A robot lifts totes and cartons off a shelf of level tines by raising upright fins between them. This is the outermost fin on each side, where the deck's corner is cut away.

- The deck's top is flat and has four M4 threads in a line, 107.2 and 268 mm each side of the middle. The blade's mid-plane runs 13.5 mm beside that line.
- At the blade the deck ends 298.4 mm from the middle; nothing may stand beyond it.
- The top edge lies 85 mm above the deck, level with the other fins.
- Tines up to 20 mm wide pass at 32 mm from the blade's mid-plane.
- The load must not slide off lengthwise when the robot brakes at 1.5 m/s². Carton bases here are up to 500 mm long.
- Worst loads: 150 N down, 50 N sideways at the top.
- Make 800 a year, for a dry warehouse.

One sheet can be both blade and fixing: 3.04 mm 5052, laser cut, with its lower edge bent into a foot 22 mm wide. Four 4.5 mm holes in the foot meet the deck's threads. The blade leaves 20 mm beside a 20 mm tine.

Sideways strength comes from the length of the bend. Spread along it, 50 N at 85 mm gives 4,250/918 = 4.6 MPa. But a load can also lean on one tip, 98 mm up, close to a single screw. If only 30 mm of foot resists there, less the 4.5 mm hole, the stress is 4,900/39.3 = 125 MPa. 5052-H32 bears at least 160 before it yields, so no gussets are needed.

The fin is 596 mm long and ends just inside the deck's edge. Against sliding, the laser cuts the top edge to shape at no extra step. The ends rise into tips about 13 mm high, with a steep side toward the load and 573 mm between them, so a 500 mm carton fits. Two saw teeth, under 5 mm high and 310 mm apart, bear a long carton and leave 8 mm of tip above its base. All these corners are rounded to 2 mm so they don't cut cartons. Powder coating finishes it.

The part in build123d (millimetres):

```python
"""Short fin."""

from build123d import *

SHEET = 3.04
CLEAR = {3: 3.4, 4: 4.5, 5: 5.5, 6: 6.6, 8: 9, 10: 11}
FIN_H = 85
FIN_FOOT = 22
FIN_HOLE = 15
FIN_TIP, FIN_BUMP = (10, 19), (154, 3, 18, 5)  # length and rise; place, steep side, long side and rise; both before rounding
SHORT_FIN = 596
HUNG = (Align.CENTER, Align.CENTER, Align.MAX)
CUT = Mode.SUBTRACT


def fin_holes(length):
    return [(k * (length / 2 - 30), FIN_HOLE - SHEET / 2) for k in (-1, -0.4, 0.4, 1)]


def holes(points, d, depth=None, on=Plane.XY):
    """Holes into the plane, or right through."""
    with Locations(*(on.location * Pos(*p) for p in points)):
        if depth:
            Cylinder(d / 2, depth, align=HUNG, mode=CUT)
        else:
            Cylinder(d / 2, 1000, mode=CUT)


def rounded(points, radius, wide=(), wide_radius=0):
    """An outline with round corners; those numbered in wide take the larger radius."""
    with BuildSketch() as outline:
        Polygon(*points, align=None)
        for k, corner in enumerate(points):
            fillet(outline.vertices().sort_by_distance(corner)[0], wide_radius if k in wide else radius)
    return outline.sketch


def folded(points, t):
    """The section of a sheet whose middle runs through the points, bent at a radius of one thickness."""
    with BuildSketch() as section:
        with BuildLine():
            FilletPolyline(*points, radius=1.5 * t)
        trace(line_width=t)
    return section.sketch


length = SHORT_FIN

end, (tip, rise), (at, steep, slope, bump) = length / 2, FIN_TIP, FIN_BUMP
edge = [(end, -5), (end, FIN_H + rise), (end - tip, FIN_H), (at + slope, FIN_H), (at, FIN_H + bump), (at - steep, FIN_H)]
with BuildPart() as blade:
    extrude(Plane.YZ * folded([(FIN_FOOT - SHEET / 2, SHEET / 2), (0, SHEET / 2), (0, FIN_H + 20)], SHEET), end, both=True)
    extrude(Plane.XZ * rounded([*edge, *((-x, z) for x, z in reversed(edge))], 2), FIN_FOOT, both=True, mode=Mode.INTERSECT)
    holes(fin_holes(length), CLEAR[4])

result = blade.part
```
